- Hollow shaft that swings a spray nozzle ±45° all day and feeds it with water at 200 bar.
- Datum: middle of its 40 mm wide block, plus toward the nozzle.
- Water surrounds the shaft between two PTFE seals made for a 10 mm shaft. Their lips start at ±4, the seals are 3.6 mm wide, and the free lip bore is 9.5 mm.
- Plain bushes, bore 10.05 mm, run from ±14 to ±24. A shim ring, 9 × 15 × 0.5 mm, lies between the minus one and the shaft's circlip.
- Servo: 25-tooth spline, 5.9 mm across, from −28 to −23.5; up to 5.5 N m.
- Nozzle coupler: M10 × 1 stud, 8 mm long, with a 14 mm face seal, square to the shaft at +35. The jet pushes 62 N toward the axis.
- The shaft goes in from the plus side, through seals already fitted, and must stay in.
- 100 a year.

Seal lips wear a soft shaft and are cut by any edge, so the shape follows their path. Stainless 420 resists the water and can be hardened. The 10 mm track is turned, induction-hardened and ground.

The foot goes in first. It is stepped down to 9 mm, so it and its circlip groove pass the 9.5 mm lips untouched, and a 15° ramp then opens them. The water's 3.5 mm inlet hole lies in a 9 mm waist between the seals, so the lips slide over it freely. Both seals run on one diameter, and pressure gives no end load.

Water rises through a 4.2 mm bore into a 24 mm head. A flat there, 9.5 mm from the axis, seats the coupler. It is 14.7 mm wide for the 14 mm seal, and the stud ends 1.5 mm short of the axis.

The splined socket leaves 1.3 mm of wall under the circlip groove, where 5.5 N m makes 57 MPa of shear.

The model, in build123d:

```python
"""Spindle. Water comes in between two seals of one size, so that it gives no end load."""

import math
from build123d import *

FIT = 0.05
LEAD = 0.5  # lead-in of a bore
SMA_D, SURVEY_D = 6.35, 15.875  # inch threads 1/4-36 UNS and 5/8-11 UNC, not used on this part
PITCH = {3: 0.5, 4: 0.7, 5: 0.8, 6: 1, 8: 1.25, 10: 1, 14: 1.5, 18: 1, SMA_D: 0.706, SURVEY_D: 2.309}  # metric threads are fine from M10 on
FITTING_STUD = 8
PORT_DEPTH = FITTING_STUD + 1.5
HEAD_W = 40
SERVO_UP = 7
SERVO_SPACER = 16
SERVO_Z = -HEAD_W / 2 - SERVO_SPACER
SPLINE_D, SPLINE_ROOT, SPLINE_TEETH, SPLINE_L, SPLINE_Z = 5.9, 5.35, 25, 4.5, SERVO_Z + SERVO_UP + 1  # 25-tooth servo spline
SPINDLE_D, SPINDLE_PLAY, WAIST_D, WAIST_L, WAIST_RAMP = 10, 0.04, 9, 4.2, 15  # the seals slide over the waist without touching its hole
GLAND_HEAD = 3
BUSH_FLANGE = (18, 1)
STEP_D, STEP_SHIM = 9, (15, 0.5)  # the spindle's foot is thinner than the seals' lips, so that its groove passes them untouched
BUSH_END = HEAD_W / 2 + GLAND_HEAD + BUSH_FLANGE[1]
SPINDLE_HEAD_D, SPINDLE_TOP, SPINDLE_FLAT, JET_Z, END_FLOAT = 24, 48, 9.5, 35, 0.1
FEED_D, RISER_D, RISER_END, EXPANDER_D, EXPANDER_Z = 3.5, 4.2, -1, 5, (42, 47.5)  # the water runs inside the spindle, which a ball expander shuts
X = Vector(1, 0, 0)
Z = Vector(0, 0, 1)


def seat(at, way):
    """A place at that point, with its z along way."""
    return Plane(at, z_dir=way).location


def spun(profile):
    """The solid that (radius, z) corners sweep round the z axis."""
    return Solid.revolve(Face(Wire.make_polygon([(r, 0, z) for r, z in profile])), 360, Axis.Z)


def hole(at, way, d, depth, lead=0, point=False):
    """A hole from that point along way, with a lead-in, and with a flat floor or a drill's point."""
    mouth = [(d / 2 + lead, 0), (d / 2, lead)] if lead else [(d / 2, 0)]
    tip = d / 2 * math.tan(math.radians(20)) * point
    add(seat(at, way) * spun([(0, 0), *mouth, (d / 2, depth), (0, depth + tip)]), mode=Mode.SUBTRACT)


def tapped(at, way, m, depth):
    """A blind thread, drilled two pitches deeper."""
    hole(at, way, m - PITCH[m], depth + 2 * PITCH[m], point=True)
    hole(at, way, m, depth)


def polar(r, angle, across=0):
    point = Vector(r, across).rotate(Axis.Z, angle)
    return point.X, point.Y


SPINDLE_R, SPINDLE_FOOT, SPINDLE_NECK = (SPINDLE_D - SPINDLE_PLAY) / 2, SPLINE_Z + 1, BUSH_END + END_FLOAT
STEP_R, RAMP_RUN = (STEP_D - SPINDLE_PLAY) / 2, 1 / math.tan(math.radians(WAIST_RAMP))
TRACK_START = (SPINDLE_R - STEP_R) * RAMP_RUN - BUSH_END  # from here to the head it is hardened and ground
SPINDLE_PROFILE = [(STEP_R - 0.3, SPINDLE_FOOT), (STEP_R, SPINDLE_FOOT + LEAD), (STEP_R, -BUSH_END), (SPINDLE_R, TRACK_START), (SPINDLE_R, SPINDLE_NECK), (SPINDLE_HEAD_D / 2, SPINDLE_NECK),
                   (SPINDLE_HEAD_D / 2, SPINDLE_TOP - 1), (SPINDLE_HEAD_D / 2 - 1, SPINDLE_TOP)]
WAIST_END = WAIST_L / 2 + (SPINDLE_D - WAIST_D) / 2 * RAMP_RUN
WAIST = [(SPINDLE_D / 2, -WAIST_END), (WAIST_D / 2, -WAIST_L / 2), (WAIST_D / 2, WAIST_L / 2), (SPINDLE_D / 2, WAIST_END)]
CIRCLIP_D, CIRCLIP_W, CIRCLIP_Z = 8.6, 1.1, -BUSH_END - END_FLOAT - STEP_SHIM[1] - 1  # DIN 471 9 x 1
SPINDLE_GROOVES = [(CIRCLIP_D, CIRCLIP_Z), (SPINDLE_D - LEAD, SPINDLE_NECK - CIRCLIP_W)]  # the second is the grinding wheel's run-out
SOCKET_DEPTH = SPLINE_Z + SPLINE_L + 0.3 - SPINDLE_FOOT


def spline(play=0):
    return [polar(((SPLINE_D, SPLINE_ROOT + play)[k % 2] + play) / 2, 180 * k / SPLINE_TEETH) for k in range(2 * SPLINE_TEETH)]


with BuildPart() as spindle:
    with BuildSketch(Plane.XZ):
        Polygon((0, SPINDLE_FOOT), *SPINDLE_PROFILE, (0, SPINDLE_TOP), align=None)
        Polygon(*WAIST[::-1], align=None, mode=Mode.SUBTRACT)
        with Locations(*[(d / 2, z) for d, z in SPINDLE_GROOVES]):
            Rectangle(SPINDLE_D, CIRCLIP_W, align=(Align.MIN, Align.MIN), mode=Mode.SUBTRACT)
    revolve(axis=Axis.Z)
    with Locations((SPINDLE_FLAT, 0, SPINDLE_NECK)):
        Box(5, SPINDLE_HEAD_D, SPINDLE_TOP, align=(Align.MIN, Align.CENTER, Align.MIN), mode=Mode.SUBTRACT)
    for d, end in ((RISER_D, RISER_END), (EXPANDER_D, EXPANDER_Z[0])):
        hole((0, 0, SPINDLE_TOP), -Z, d, SPINDLE_TOP - end, point=True)
    hole((0, 0, SPINDLE_FOOT), Z, SPLINE_ROOT + FIT, SOCKET_DEPTH + 1, point=True)
    with BuildSketch(Plane.XY.offset(SPINDLE_FOOT)):
        Polygon(*spline(FIT), align=None)
    extrude(amount=SOCKET_DEPTH, mode=Mode.SUBTRACT)
    hole((-SPINDLE_D, 0, 0), X, FEED_D, SPINDLE_D)
    tapped((SPINDLE_FLAT, 0, JET_Z), -X, 10, PORT_DEPTH)

result = spindle.part
```
